- Carries one of the two guide rails of a vertical gantry slide, which holds a welding arm.
- Base: the slide's side wall, only 8 mm thick. The rail's centre line is 45 mm from the slide's edge. The outermost 8 mm of the face is the edge of the adjoining wall, which is welded to the side wall before.
- Rail: 45 mm wide, 2,400 mm long, held by 23 M12 screws at a pitch of 105 mm. The first is 45 mm from the end.
- The rail's underside lies 21 mm off the wall. The last 3 mm of that is a resin bed, poured later, which makes up for unevenness. It spreads 25.5 mm to one side of the centre line and 32.5 mm to the other.
- The screws reach 16 mm below the bed.
- Load: a guide block pulls with up to 7 kN.
- The maker can't mill anything this long.
- 40 a year.

An 8 mm wall holds too little thread for M12, so the screws need a thicker bar on top of it. The heights leave 21 − 3 = 18 mm for that bar.

I take flat S235, 80 x 18, sawn to the rail's 2,400 mm and welded on. At 80 mm wide it supports the whole bed and leaves 5 mm of the slide's face outside for the weld. It covers the seam between the two walls by 3 mm, so that seam is ground flush first. Its surface stays as rolled, because the poured bed gives the rail its straight face.

Twenty-three M12 threads, drilled in a jig, go right through on the centre line. A plain bar couldn't hold the rail. They are drilled 10.2 mm and tapped M12 through all 18 mm, the first 45 mm from the end and the others every 105 mm. The program draws them at the thread's full 12 mm, which isn't the size to drill. The screws engage by 16 mm, or 1.3 diameters. Tightened, a screw of grade 8.8 pulls with about 40 kN. If it took a block's full 7 kN on top, its thread would see about 47,000 / (0.8 × π × 12 × 16) = 97 MPa. S235 of this thickness yields in shear at about 0.58 × 225 = 130 MPa, so the thread holds.

CAD program (CadQuery, mm):

```python
"""Z narrow seat. x runs along the bar from one end, y = 0 is the rail's centre line, and the slide's wall lies at z = -9."""

import cadquery as cq

SEAT, BED = 21, 3  # from the wall to the rail's underside, and the resin bed's share of that
SLIDE_LENGTH = 2440
RAIL_SCREWS, RAIL_PITCH, FIRST_SCREW = 23, 105, 45  # the first one's distance from the bar's end

result = (
    cq.Workplane("XY")
    .box(SLIDE_LENGTH - 40, 80, SEAT - BED, centered=(False, True, True))
    # M12 for the rail: drilled 10.2 and tapped right through, but drawn at the thread's full 12
    .faces(">Z")
    .workplane(origin=(0, 0, 0))
    .pushPoints([(FIRST_SCREW + k * RAIL_PITCH, 0) for k in range(RAIL_SCREWS)])
    .hole(12)
)
```
